- Job: hold a disc of woven wire (250 mm, 0.5 mm wire) across the inlet of a vacuum pump, so that splinters stay out of the rotor.
- Datum: the flat seat in the inlet, z = 0, on the pump axis.
- Inlet below the seat: 252 mm bore. The cloth hangs there, fixed to the underside of this part.
- Inlet above the seat: 257.6 mm bore, with a groove of 258.8 mm from z = 0 to 1.7 and a tapered lead-in above it.
- From z = 3 upward the centring ring of the flange seal closes the recess.
- The rotor below is 244 mm across; none of it should be covered.
- It must come out by hand for washing, without tools.
- High vacuum, baked at 100 °C. Yearly need: 400.

A flat ring is enough, because the seat carries it and the centring ring shuts it in. I laser-cut it from 1.5 mm stainless 304, which takes spot welds to the cloth and slides into the 1.7 mm groove with 0.2 mm to spare.

The bore is 244 mm, equal to the rotor, so no blade is shaded. The outside is 256.6 mm and drops freely through the 257.6 mm bore.

Three round lugs stand 1 mm proud and reach 258.6 mm. That puts each 0.5 mm under the groove's lip. Two are hooked in first, and the third snaps past the lead-in as the thin ring gives.

Fingers hold the ring by its inner edge, so the upper one has a ground 0.3 mm chamfer. Electropolishing cleans the cut edges and welds for vacuum.

The part in CadQuery (millimetres):

```python
"""Guard rim."""

import cadquery as cq

BREAK = 0.3  # the chamfer on the upper inner edge, where fingers hold the ring
RIM_R, RIM_IN_R, RIM_T = 128.3, 122, 1.5
LUG_R, LUG_OUT, LUGS = 3, 1, 3  # two are hooked into the housing, and the last snaps in

lugs = (
    cq.Workplane("XY")
    .polarArray(RIM_R + LUG_OUT - LUG_R, 45, 360, LUGS)
    .circle(LUG_R)
    .extrude(RIM_T)
)

rim = (
    cq.Workplane("XY")
    .circle(RIM_R)
    .circle(RIM_IN_R)
    .extrude(RIM_T)
    .faces(">Z")
    .edges(cq.selectors.RadiusNthSelector(0))
    .chamfer(BREAK)
    .union(lugs)
)

result = rim
```
